Background: a medical cart has a column with an arched opening in its left side. This part closes it for good; service is done from the right side and the rear.

Heights are from the floor, widths from the column's centre line.
- The opening is 324 mm wide. It runs from the plinth's top at 165 mm up to 678 mm, and its top corners have a 45 mm radius.
- The frame round it is flat and flush, out to 192 mm on each side and up to 722 mm.
- The plinth's top sticks out 8 mm past the frame. Its outer edge is rounded by 4.5 mm, and the part's foot may stand on the flat that is left.
- It must be wipeable and flame-retardant, with no visible fixings.
- Loads are only hands and knees.
- 40 a year.

The opening is flat, so a flat sheet will do. I rout it from 3 mm white ABS V0, which needs no mould and no paint. It must not be laser-cut: ABS melts and chars at the edge, and its fumes are toxic.

The sheet lies on the outside of the frame, where the overlap gives room for a bond and hides it. At 354 mm wide it laps each side by 15 mm. Its top at 694 mm laps the arch by 16 mm. The top corners have a 58 mm radius, which keeps the lap about as wide round the opening's 45 mm corners.

The foot is cut straight at 165 mm and stands on the plinth. The flat there is 8 − 4.5 = 3.5 mm wide, so a 3 mm sheet fits on it. Since nobody needs to open this side, the panel has no holes.

CAD program (FreeCAD, mm):

```python
"""Side panel."""

import FreeCAD as App
import Part
from FreeCAD import Vector
import math

PANEL_T = 3
PANEL_TOP = 694
PANEL_R = 58
SIDE_PANEL_W = 354
PLINTH_TOP = 165


def panel_outline(width):
    """A face with the two top corners rounded."""
    x = width / 2
    cx = x - PANEL_R
    cy = PANEL_TOP - PANEL_R
    d = PANEL_R * math.sqrt(0.5)

    bottom_left = Vector(-x, PLINTH_TOP, 0)
    bottom_right = Vector(x, PLINTH_TOP, 0)
    right = Vector(x, cy, 0)
    top_right = Vector(cx, PANEL_TOP, 0)
    top_left = Vector(-cx, PANEL_TOP, 0)
    left = Vector(-x, cy, 0)

    edges = [
        Part.LineSegment(bottom_left, bottom_right).toShape(),
        Part.LineSegment(bottom_right, right).toShape(),
        Part.Arc(right, Vector(cx + d, cy + d, 0), top_right).toShape(),
        Part.LineSegment(top_right, top_left).toShape(),
        Part.Arc(top_left, Vector(-cx - d, cy + d, 0), left).toShape(),
        Part.LineSegment(left, bottom_left).toShape(),
    ]
    return Part.Face(Part.Wire(edges))


result = panel_outline(SIDE_PANEL_W).extrude(Vector(0, 0, PANEL_T))
Part.show(result)
```
